The rod end of a combat robot's gas ram needs a cap that guides the 30 mm rod, keeps dust out and lets air escape ahead of the piston, which moves at about 1 m/s; this side holds no pressure. Measured from the barrel's end (100 mm bore, 110 mm outside), the rod's eye comes back to 31 mm in front; four M10 tie rods on an 88 mm square hold the cap on; and it houses a bronze bush, 36 mm outside and 25 mm long, and a wiper for a 40 x 5 mm seat. If the ram is held on, a rubber ring of 68 mm outside diameter on the piston strikes the cap with up to 54 kN. One is made a year.

At full stroke the piston can push the cap off with 54 kN, or 13.5 kN for each tie rod. The cap is therefore a solid 112 mm square plate of 7075-T6, 16 mm thick, with 11 mm holes for the rods. It is milled from plate; the spigot and bush seat are turned in one chucking, so that rod and barrel share an axis.

An 8 mm spigot enters the barrel. With a 10 mm boss in front the cap is 34 mm deep: enough for the bush, a 4 mm shoulder and the wiper. The boss ends 26 mm in front of the barrel, 5 mm clear of the rod's eye. Its 50 mm diameter leaves 5 mm round the wiper.

Four 10 mm breather holes lie at 41 mm radius, between the tie rods and 2 mm outside the rubber ring, so the ring lands clear of them. Only when it is squeezed hard does it swell over their edges, and little air is left by then. At 1 m/s the air leaves at 7,150 / 314 = 23 m/s, which hardly brakes the piston. But through open holes the returning piston would draw dust in. Before the cap is fitted, a disc of steel gauze with 0.04 mm mesh, 18 mm across, is therefore glued over each hole on the outside. That is as fine as the usual filter in a compressed-air line; finer dust still gets in, but air cylinders commonly run with it. With a third of the gauze open the air leaves at about 70 m/s, which holds the piston back by only some 20 N.

The model, in CadQuery, shows the cap before the gauze discs are glued on:

```python
"""Front cap. Z runs out along the rod from the spigot's inner end; the barrel's end lies at Z = 8."""

import cadquery as cq

CLEAR = {3: 3.4, 4: 4.5, 5: 5.5, 6: 6.6, 8: 9, 10: 11}  # clearance holes, ISO 273 medium
BORE = 100
CAP = 112
CAP_CORNER = 12
TIE_ROD_SPACING = 88
GLAND_SPIGOT, GLAND_T, GLAND_BOSS = 8, 16, (50, 10)
BREATHER_D, BREATHER_R = 10, 41
ROD_D, ROD_BUSH, WIPER = 30, (36, 25), (40, 5)


def turned(*profile):
    """A round piece about Z from its half section of (diameter, z) corners."""
    return (
        cq.Workplane("XZ")
        .polyline([(d / 2, z) for d, z in profile])
        .close()
        .revolve(360, (0, 0, 0), (0, 1, 0))
    )


GLAND_L = GLAND_SPIGOT + GLAND_T + GLAND_BOSS[1]
SPIGOT_D = BORE - 0.1

plate = GLAND_SPIGOT + GLAND_T
cap = (
    cq.Workplane("XY", origin=(0, 0, GLAND_SPIGOT))
    .rect(CAP, CAP)
    .extrude(GLAND_T)
    .edges("|Z")
    .fillet(CAP_CORNER)
    .faces(">Z")
    .workplane(origin=(0, 0, 0))
    .rarray(TIE_ROD_SPACING, TIE_ROD_SPACING, 2, 2)
    .hole(CLEAR[10])
)
cap = cap.union(turned((0, 0), (SPIGOT_D - 2, 0), (SPIGOT_D, 1), (SPIGOT_D, plate), (GLAND_BOSS[0], plate), (GLAND_BOSS[0], GLAND_L), (0, GLAND_L)))
cap = cap.cut(turned((0, 0), (ROD_BUSH[0] + 1, 0), (ROD_BUSH[0], 0.5), (ROD_BUSH[0], ROD_BUSH[1]), (ROD_D + 1, ROD_BUSH[1]), (ROD_D + 1, GLAND_L - WIPER[1]), (WIPER[0], GLAND_L - WIPER[1]),
                     (WIPER[0], GLAND_L - 0.5), (WIPER[0] + 1, GLAND_L), (0, GLAND_L)))
cap = (
    cap.faces(">Z")
    .workplane(origin=(0, 0, 0))
    .polarArray(BREATHER_R, 0, 360, 4)  # the rod side breathes through these; steel gauze is glued over them on the outside
    .hole(BREATHER_D)
)

result = cap
```
